At the rear of each side of a machine guard, an upright has to hold up the roof rail and give the side pane something to fasten to. We need ten a year.

Heights are from the floor. The roof rail's underside is at 1,220 mm; it is 30 mm slotted profile, with a key hole above the post for an M8 screw whose head sits in its slot. A side bar of the same profile comes from the front at 867 mm, and its own M8 end screw hooks into the post's slot and is tightened from behind. Flat plates tie the post to a tower beside it at 810, 1,000 and 1,088 mm. The pane's screws lie at 770 and 1,180 mm. The table plate beside the post has its top at 710 mm.

The post shares the push of a 150 N gas spring and the odd shoulder against the guard. Dry workshop.

This post takes fasteners at many heights, which slotted profile allows without drilling for each. I use the same 30 mm 6063 profile as its neighbours, so slots and nuts match and the faces lie flush.

The post is sawn to 475 mm. It reaches from the roof rail's underside at 1,220 mm down to 745 mm, 25 mm below the lowest pane screw. It needs no foot: the roof rail, the side bar and the tie plates hold it at five heights.

The core hole in the profile is already the tapping size for M8. The top end is tapped 22 mm deep for the screw that hangs in the roof rail's slot.

The only cross hole is 7 mm wide, 122 mm above the lower end. Through it the key reaches the side bar's end screw from behind. The bottom end stays plain, since nothing fastens there.

The part in build123d (millimetres):

```python
"""Guard post. z = 0 is its lower end, 745 above the floor; y points to the rear."""

from build123d import *

RIGHT, REAR, UP = Vector(1, 0, 0), Vector(0, 1, 0), Vector(0, 0, 1)
LEFT = -RIGHT
DOWN = -UP
CLEAR = {3: 3.4, 4: 4.5, 5: 5.5, 6: 6.6, 8: 9}
COUNTERBORE = {3: 6.5, 4: 8, 5: 9.5, 6: 11, 8: 15}
HEAVY, LIGHT = 40, 30
SLOT, CORE = 8.2, 6.8
PROFILE = {HEAVY: (4.3, 10, 8, 12.3, 7, 15, 3), LIGHT: (2.2, 8.3, 5.3, 9, 3.2, 11.6, 2)}
END_THREAD, KEY_HOLE = 22, 7  # M8 in the core; hole for the key of a screw whose head lies in a slot
DOWEL_D = 10
DOWEL_IN = 20
BOLT_SINK = 13
GUARD_TOP = 1250
GUARD_POST_Z, SIDE_BAR_Z = 745, 867
SINK = {3: 3.5, 4: 4.5, 5: 5.5}


def seat(at, out, along=None):
    """A place whose z points out, and whose x lies along."""
    return Plane(origin=Vector(at), x_dir=along, z_dir=out).location


def boss(points, way, d, length, mode=Mode.ADD):
    with Locations(*[seat(at, way) for at in points]):
        Cylinder(d / 2, length, align=(Align.CENTER, Align.CENTER, Align.MIN), mode=mode)


def drill(points, way, d, depth):
    boss(points, way, d, depth, Mode.SUBTRACT)


def counterbore(points, way, thread, depth, sink=None):
    drill(points, way, CLEAR[thread], depth)
    drill(points, way, COUNTERBORE[thread], sink or SINK[thread])


def outline(corners, plane=Plane.XY):
    """A sketch through corners (x, y) or (x, y, radius)."""
    turn = sum(a[0] * b[1] - a[1] * b[0] for a, b in zip(corners, [*corners[1:], corners[0]]))
    with BuildSketch(plane) as shape:
        Polygon(*[c[:2] for c in (corners if turn > 0 else corners[::-1])], align=None)
        for x, y, radius in (c for c in corners if len(c) == 3 and c[2]):
            fillet(shape.vertices().sort_by_distance((x, y, 0))[0], radius)
    return shape.sketch


def profile_corners(size):
    lip, chamber, wall, floor, _, _, radius = PROFILE[size]
    half = size / 2
    flank = [(SLOT / 2, half, 0), (SLOT / 2, half - lip, 0), (chamber, half - lip, 0), (chamber, half - wall, 0), (chamber + wall - floor, half - floor, 0)]
    side, corners = [(half, half, radius), *flank, *[(-x, y, r) for x, y, r in flank[::-1]]], []
    for _ in range(4):
        corners += side
        side = [(-y, x, r) for x, y, r in side]
    return corners


def profile_section(size, plane=Plane.XY):
    void, place = PROFILE[size][4:6]
    with BuildSketch(plane) as section:
        add(outline(profile_corners(size)))
        Circle(CORE / 2, mode=Mode.SUBTRACT)
        with GridLocations(2 * place, 2 * place, 2, 2):
            Circle(void / 2, mode=Mode.SUBTRACT)
    return section.sketch


def profile_bar(size, length, tapped=(), key_holes=(), bolt_holes=(), dowels=False):
    """A bar along z. Key and dowel holes run along y, bolt holes along x."""
    with BuildPart() as bar:
        extrude(profile_section(size), length)
        for z in tapped:
            drill([(0, 0, z)], DOWN if z else UP, 8, END_THREAD)
        for z in key_holes:
            drill([(0, -size / 2, z)], REAR, KEY_HOLE, size)
        for z in bolt_holes:
            counterbore([(size / 2, 0, z)], LEFT, 6, size, BOLT_SINK)
        if dowels:
            drill([(0, -size / 2, z) for z in (DOWEL_IN, length - DOWEL_IN)], REAR, DOWEL_D + 0.1, size)
    return bar.part


length = GUARD_TOP - LIGHT - GUARD_POST_Z

result = profile_bar(LIGHT, length, tapped=[length], key_holes=[SIDE_BAR_Z - GUARD_POST_Z])
```
